A service robot backs onto a dock to charge. This part holds its charging port on the chassis. Measure from the chassis plate's top, on the centre line, below the port housing's rim; "ahead" is toward the robot's front.

- The port housing is an open cup, 124 wide and 54 high. Its rim faces ahead, with its middle 28 up.
- It has two bosses for 4.2 mm tapping screws, 50 to each side and 28 up, driven from ahead.
- Its terminals and wires need a free opening from 42 left to 42 right, and from 10 to 50 up.
- The chassis has two M4 threads, 40 to each side and 20 ahead.
- The battery tray begins 32 ahead.
- Docking pushes the housing ahead with up to 80 N at screw height.
- The port comes off whenever the battery is changed.
- Indoor use; 1,000 a year.

The port needs an upright wall on a flat foot, so I fold one strip of 2 mm DC01, cut by laser and zinc plated.

The strip is 114 wide. Its foot is 30 long and stops short of the battery tray; its wall rises 59, past the housing's top. The bend rounds off the wall's lowest 4, so the housing, which starts 1 up, is unbacked over its lowest 3; its bosses lie flat on the wall and carry the push. The inner bend radius equals the thickness.

An 84 × 40 window lets terminals, nuts and wires through. Beside it stand two 15 mm legs, with the 4.5 mm screw holes in them. These legs are the weak place. At the window's lower edge the docking push gives 80 N × 18 mm = 1.4 N m on 30 mm of width, or 72 MPa. DC01 yields at 140 MPa or more.

Two 4.5 mm holes in the foot take the chassis screws from above, so the port comes away with its bracket.

The part in build123d (millimetres):

```python
"""Port bracket. The origin lies on the chassis plate's top, 256 ahead of the port housing's rim; y grows toward the rear. PORT_Z and CHASSIS_Z count from the floor."""

import math
from build123d import *

SIDES = (1, -1)
CLEAR = {3: 3.4, 4: 4.5, 5: 5.5, 6: 6.6, 8: 9}  # clearance holes by screw


def pairs(*points):
    """Each point and its twin across x = 0."""
    return [(side * x, *rest) for x, *rest in points for side in SIDES]


CHASSIS_Z = 52
CHASSIS_T = 8
CHASSIS_TOP = CHASSIS_Z + CHASSIS_T
BRACKET_T = 2
PORT = (124, 54)
PORT_Z = 88
PORT_BACK = 256
PORT_BOSSES = pairs((50, 0))
PORT_FEET = pairs((40, 236))


def pin(start, way, d, length, draft=0.0):
    """A round boss, well or hole from start along way, growing by its draft."""
    plane, far = Plane(start, z_dir=way), d / 2 + length * math.tan(math.radians(draft))
    return Solid.make_cone(d / 2, far, length, plane) if draft else Solid.make_cylinder(d / 2, length, plane)


def across_y(y):
    """A sketch plane at y on which points are (x, z); it extrudes toward the front."""
    return Plane.XZ.offset(-y)


def folded(plane, points, thick, radius, width):
    """A strip whose middle runs through points, with that inner radius at each bend."""
    points = [Vector(*at) for at in points]
    lefts = [Vector(0, 0, 1).cross(b - a).normalized() for a, b in zip(points, points[1:])]
    mitres = [(a + b) * (thick / 2 / (1 + a.dot(b))) for a, b in zip(lefts[:1] + lefts, lefts + lefts[-1:])]
    turns = [math.copysign(thick / 2, a.cross(b).Z) for a, b in zip(lefts, lefts[1:])]
    with BuildPart() as strip:
        with BuildSketch(plane):
            with BuildLine():
                for side in SIDES:
                    FilletPolyline(*[at + mitre * side for at, mitre in zip(points, mitres)], radius=[radius + thick / 2 - side * turn for turn in turns])
                for end in (0, -1):
                    Line(points[end] + mitres[end], points[end] - mitres[end])
            make_face()
        extrude(amount=width / 2, both=True)
    return strip.part


t = BRACKET_T
with BuildPart() as bracket:
    add(folded(Plane.YZ, [(226, t / 2), (PORT_BACK - t / 2, t / 2), (PORT_BACK - t / 2, PORT[1] + 5)], t, t, 114))
    add([pin((*at, 0), (0, 0, 1), CLEAR[4], t) for at in PORT_FEET], mode=Mode.SUBTRACT)
    with BuildSketch(across_y(PORT_BACK)):
        with Locations((0, PORT_Z - CHASSIS_TOP + 2)):
            RectangleRounded(84, PORT[1] - 14, 4)
        with Locations(*[(x, PORT_Z - CHASSIS_TOP) for x, _ in PORT_BOSSES]):
            Circle(CLEAR[4] / 2)
    extrude(amount=t, mode=Mode.SUBTRACT)

result = bracket.part
```
